- Stands on a beam at the end of a belt-driven carriage's travel. It anchors and tensions the belt, and carries the end buffers.
- Datum: beam top z = 0, inner face x = 0, middle y = 0.
- Beam threads: M6 at x = 24 and 53, y = ±33, in a 6 mm wall.
- Belt clamp: 42 wide, its clamping plate 43, 17 high, from x = -8 to 56. An M6 screw at z = 11 draws it outward, with up to 4 mm of take-up.
- Buffers: 20 mm diameter, M6 studs 9 long, at y = ±32, z = 16.
- Guide blocks pass beside it beyond y = ±45; the carriage passes over it at z = 29.5.
- From x = 65 outward a plastic cap covers the beam, up to z = 3.1.
- Belt pull 700 N, and 1.9 kN in an emergency stop; a crash gives about 9 kN on both buffers together.
- 600 a year.

Belt anchor and buffers both need a firm stand at the same spot, so one block does both jobs. It is milled from 6061, 86 x 86 x 27 mm, which leaves 2 mm beside the guide blocks and 2.5 under the carriage.

A pocket in the underside, 44 wide and 18 high, houses the belt clamp. It ends at x = 62, 6 mm beyond the clamp. With an end at x = 60 the clamp would travel only 2.9 mm before its square corners met the pocket's 3.5 mm corner radii; the 2 mm more let it travel 4.9 mm, which covers the full 4 mm. An 8 mm wall behind the pocket bears the tension screw's head. Across the 22 mm slot behind it, 1.9 kN bends this wall to about 60 MPa, a quarter of what 6061-T6 yields at. The slot beyond is open to the end and the top, so a key reaches the screw.

Four counterbored M6 hold the block down, their heads below the top. A step 3.5 mm high underneath makes room for the cap's edge.

In a full crash the 9 kN exceeds the screws' friction, about 4 × 9 × 0.15 = 5.4 kN. The block can then shift by up to 0.6 mm, the holes' full play, so belt tension must be checked afterwards.

The model, in build123d:

```python
"""End block. Ends the traverse and houses a belt shoe with its jack screw."""

from build123d import *

X = Vector(1, 0, 0)
Y = Vector(0, 1, 0)
Z = Vector(0, 0, 1)
CUT = Mode.SUBTRACT
PITCH = {3: 0.5, 4: 0.7, 5: 0.8, 6: 1, 8: 1.25, 10: 1.5, 12: 1.75}
CLEARANCE = {3: 3.4, 4: 4.5, 5: 5.5, 6: 6.6, 8: 9, 10: 11, 12: 13.5, 16: 17.5}
COUNTERBORE = {3: 6.5, 4: 7.5, 5: 9.5, 6: 11, 8: 14.5}
END_BLOCK = (86, 86, 27)
JACK_SEAT = 70
CAP_RELIEF = 64
SHOE_W = 42
JACK_Z = 11
BUFFER_SEATS = [(0, y, 16) for y in (-32, 32)]
END_SEATS = [(x, y) for x in (24, 53) for y in (-33, 33)]


def slab(x, y, z, mode=Mode.ADD):
    """A box between two values on each axis; one value stands for a width about zero."""
    spans = [sorted(v) if isinstance(v, (tuple, list)) else (-v / 2, v / 2) for v in (x, y, z)]
    with Locations(tuple(low for low, _ in spans)):
        Box(*(high - low for low, high in spans), align=Align.MIN, mode=mode)


def rounds(d, points, way, length, mode=Mode.ADD):
    with Locations(*(Plane(Vector(p), z_dir=way) for p in points)):
        Cylinder(d / 2, length, align=(Align.CENTER, Align.CENTER, Align.MIN), mode=mode)


def holes(d, points, way, depth):
    rounds(d, points, way, depth, CUT)


def tapped(size, points, way, engaged):
    """Blind threads: the tap runs two pitches past the screw, and the drill two more."""
    holes(size, points, way, engaged + 2 * PITCH[size])
    holes(round(size - PITCH[size], 1), points, way, engaged + 4 * PITCH[size])


def outline(corners):
    """A sketch through corners (u, v) or (u, v, radius)."""
    with BuildSketch() as sketch:
        Polygon(*(c[:2] for c in corners), align=None)
        for u, v, radius in (c for c in corners if len(c) == 3):
            fillet(sketch.vertices().sort_by_distance((u, v, 0))[0], radius)
    return sketch.sketch


def rectangle(u, v, radius):
    u, v = (w if isinstance(w, tuple) else (-w / 2, w / 2) for w in (u, v))
    return [(u[0], v[0], radius), (u[1], v[0], radius), (u[1], v[1], radius), (u[0], v[1], radius)]


def prism(axis, section, span, mode=Mode.ADD):
    """Extrudes a sketch or a list of corners along X (y, z), Y (x, z) or Z (x, y)."""
    low, high = sorted(span) if isinstance(span, tuple) else (-span / 2, span / 2)
    plane = Plane.YZ if axis == X else Plane.XZ if axis == Y else Plane.XY
    extrude(Pos(axis * low) * (plane * (outline(section) if isinstance(section, list) else section)), amount=high - low, dir=axis, mode=mode)


length, width, height = END_BLOCK
with BuildPart() as part:
    slab((0, length), width, (0, height))
    prism(Z, rectangle((-10, JACK_SEAT - 8), SHOE_W + 2, 3.5), (0, 18), CUT)  # long enough that the shoe's square corners clear the radii over its 4 mm of take-up
    prism(Z, rectangle((JACK_SEAT, length + 10), 22, 3.5), (0, height), CUT)
    slab((CAP_RELIEF, length), width, (0, 3.5), CUT)
    holes(CLEARANCE[6], END_SEATS, Z, 18)
    holes(COUNTERBORE[6], [(*p, 18) for p in END_SEATS], Z, 9)
    holes(CLEARANCE[6], [(JACK_SEAT, 0, JACK_Z)], -X, 10)
    tapped(6, BUFFER_SEATS, X, 9)

result = part.part
```
